Design the lower half of a 2.5 inch drive case that holds an SSD and carries half the case's 11 W to outside air. Sizes in mm; x from the centre line, y from the plug end, z from the bottom.

- Outline 69.85 × 100.2.
- Host M3 screws at y 14 and 90.6: from the sides at z 3, 3.0 deep; from below at x ±30.86, 2.5 deep.
- Circuit board, 66.25 wide, y 1.8 to 24.3, underside z 2.2, solder beneath. M2 screws at (30.86, 4) and (±30.86, 21); the left one takes 35 N along y.
- Plug, with a tab of the board at each side: 51.4 wide in all about x −4.8, back to y 7.6, down to z 0.3.
- SSD post, 4.8 diameter, M2 screw, standing at z 2.98 at x −6, y 45.25, 57.25, 75.25 or 95.25.
- Thermal pad on z 2.5 around those posts, with 6 mm holes.
- Cover resting at z 5, with 5.15 mm half-round seats at the host-screw stations and M2 screws at (±30.86, 46.5).

We need 1,500 a year.

It must conduct heat, hold fine threads and place several neighbours exactly, so I mill it from 6061-T6 flat bar in two set-ups, drill the side holes between them, and anodise it. At 1,500 a year that avoids a casting tool.

The floor is 2.5 mm thick. Under the board a well goes down to 1.2 mm, leaving 1 mm for solder and a ledge at each side for the screws. A 52 mm wide mouth, 8.5 mm deep, clears the plug and the board's tabs.

Each host-screw station gets a 5 mm boss blended into the 1.5 mm wall, with 1 mm of metal round the M3 thread. The bosses rise to z 6, 1 mm above the rim, with a 0.3 mm chamfer, and so locate the cover. Side and bottom threads cross there, which leaves a side screw 2.6 mm of unbroken thread and a bottom screw 1.1 mm.

The four post bosses stand only 0.48 mm above the floor. Pocket corners have a 1.7 mm radius, so a 3 mm cutter can turn in them.

The part in FreeCAD (millimetres):

```python
"""Tray."""

import FreeCAD as App
import Part
from FreeCAD import Vector

WIDTH = 69.85
LENGTH = 100.2
HOLE_X, HOLE_YS, SIDE_HOLE_Z = 30.86, (14, 90.6), 3
M2 = 2
M2_LEAD_IN = 2.5
M3, M3_PITCH, SIDE_THREAD, SIDE_PILOT = 3, 0.5, 4.5, 5.3
M3_LEAD_IN = 3.75  # countersinks in the bottom
RIM, WALL, FLOOR = 5, 1.5, 2.5
CORNER_R, POCKET_R, FLOOR_R, EDGE = 0.6, 1.7, 0.4, 0.2
BOSS_D, BOSS_TOP, LUG_Y, LEAD_IN = 5, 6, 46.5, 0.3
MOUTH_W, MOUTH_DEPTH, MOUTH_R = 52, 8.5, 3.5
BAY_END = 24.6  # the board lies in a shallow bay of the floor
WELL_W, WELL_END, WELL_FLOOR = 55, 23, 1.2  # room under the board, between its two ledges
BOARD_Z = 2.2
BOARD_T = 1
BOARD_TOP = BOARD_Z + BOARD_T
BOARD_SCREWS = [(HOLE_X, 4), (HOLE_X, 21), (-HOLE_X, 21)]
PLUG_X = -4.8
SOCKET_X, SOCKET_Y = -6, 17
CARD_T = 0.8
CARD_LIFT = 1.48
CARD_EDGE = -1.75
CARD_LENGTHS = (30, 42, 60, 80)
CARD_Z = BOARD_TOP + CARD_LIFT
POST_FLANGE = 1.6
POST_GROOVE = 0.9
POST_H = 2 * POST_FLANGE + POST_GROOVE
POST_Z = CARD_Z + CARD_T + POST_FLANGE - POST_H  # contacts and pads press the card's ground pad up against the upper flange
BOSSES = [(side * HOLE_X, y) for side in (1, -1) for y in HOLE_YS]
LUGS = [(side * HOLE_X, LUG_Y) for side in (1, -1)]
POST_BOSSES = [(SOCKET_X, SOCKET_Y + CARD_EDGE + length) for length in CARD_LENGTHS]  # under the card

UP = Vector(0, 0, 1)


def upright_edges(shape):
    return [e for e in shape.Edges if e.BoundBox.ZLength > 0.01]


def level_edges(shape):
    return [e for e in shape.Edges if e.BoundBox.ZLength < 0.01]


def place(shape, x, y, z, angle):
    shape.Placement = App.Placement(Vector(x, y, z), App.Rotation(UP, angle))
    return shape


def outward(x):
    """The angle that points from the middle to the nearer side wall."""
    return 0 if x > 0 else 180


def tray_blank():
    mouth = Part.makeBox(
        MOUTH_W, 2 * MOUTH_DEPTH, RIM, Vector(PLUG_X - MOUTH_W / 2, -MOUTH_DEPTH, 0)
    )
    mouth = mouth.makeFillet(MOUTH_R, upright_edges(mouth))
    blank = Part.makeBox(WIDTH, LENGTH, RIM, Vector(-WIDTH / 2, 0, 0))
    blank = blank.makeFillet(CORNER_R, upright_edges(blank)).cut(mouth)
    return blank.makeChamfer(EDGE, level_edges(blank))


def lug(x, y, z, angle):
    """A bar with its round end about (x, y), that runs into the wall."""
    r = BOSS_D / 2
    end = Part.makeCircle(r, Vector(0, 0, 0), UP, 90, 270)
    sides = Part.makePolygon(
        [Vector(0, -r, 0), Vector(BOSS_D, -r, 0), Vector(BOSS_D, r, 0), Vector(0, r, 0)]
    )
    bar = Part.Face(Part.Wire([end] + sides.Edges)).extrude(Vector(0, 0, RIM))
    return place(bar, x, y, z, angle)


def pocket(z, lugs, end=LENGTH - WALL, rear_lug=None):
    """The room inside the walls, with round lugs that blend into them."""
    width = WIDTH - 2 * WALL
    room = Part.makeBox(width, end - WALL, RIM, Vector(-width / 2, WALL, z))
    bars = [lug(x, y, z, outward(x)) for x, y in lugs]
    if rear_lug:
        x, y = rear_lug
        bars.append(lug(x, y, z, 90))
    room = room.cut(bars)
    corners = [
        e
        for e in upright_edges(room)
        if abs(e.CenterOfMass.x) > width / 2 - 0.01 or e.CenterOfMass.y > end - 0.01
    ]
    return room.makeFillet(POCKET_R, corners)


def tray_floor():
    posts = [
        Part.makeCylinder(BOSS_D / 2, RIM, Vector(x, y, FLOOR)) for x, y in POST_BOSSES[:-1]
    ]
    return pocket(FLOOR, BOSSES + LUGS, rear_lug=POST_BOSSES[-1]).cut(posts)


def board_bay():
    return pocket(BOARD_Z, BOSSES[::2], BAY_END)


def board_well():
    well = Part.makeBox(WELL_W, WELL_END - WALL, RIM, Vector(-WELL_W / 2, WALL, WELL_FLOOR))
    return well.makeFillet(POCKET_R, upright_edges(well))


hollow = tray_floor()
hollow = hollow.makeFillet(
    FLOOR_R, [e for e in hollow.Edges if e.CenterOfMass.z < FLOOR + 0.01]
)
hollow = hollow.fuse(pocket(POST_Z, BOSSES + LUGS)).removeSplitter()

tray = tray_blank().cut(hollow).cut(board_bay()).cut(board_well()).removeSplitter()
bosses = []
for x, y in BOSSES:
    boss = Part.makeCylinder(BOSS_D / 2, BOSS_TOP - RIM)
    top = [e for e in boss.Edges if e.CenterOfMass.z > BOSS_TOP - RIM - 0.01]
    boss = boss.makeChamfer(LEAD_IN, top)
    bosses.append(place(boss, x, y, RIM, outward(x)))
tray = tray.fuse(bosses).removeSplitter()

holes = []
for x, y in BOSSES:
    hole = Part.makeCylinder(M3 / 2, BOSS_TOP)
    hole = hole.fuse(Part.makeCone(M3_LEAD_IN / 2, 0, M3_LEAD_IN / 2))
    holes.append(place(hole, x, y, 0, outward(x) + 180))
tray = tray.cut(holes)

holes = []
for x, y in LUGS:
    hole = Part.makeCylinder(M2 / 2, RIM, Vector(x, y, 0))
    lead_in = Part.makeCone(M2_LEAD_IN / 2, 0, M2_LEAD_IN / 2, Vector(x, y, RIM), -UP)
    holes.append(hole.fuse(lead_in))
tray = tray.cut(holes)

tray = tray.cut(
    [Part.makeCylinder(M2 / 2, BOSS_TOP, Vector(x, y, 0)) for x, y in BOARD_SCREWS + POST_BOSSES]
)

for side in (1, -1):
    holes = []
    for y in HOLE_YS:
        start = Vector(side * WIDTH / 2, y, SIDE_HOLE_Z)
        inward = Vector(-side, 0, 0)
        pilot = Part.makeCylinder((M3 - M3_PITCH) / 2, SIDE_PILOT, start, inward)
        thread = Part.makeCylinder(M3 / 2, SIDE_THREAD, start, inward)
        holes.append(pilot.fuse(thread))
    tray = tray.cut(holes)

result = tray
Part.show(result)
```
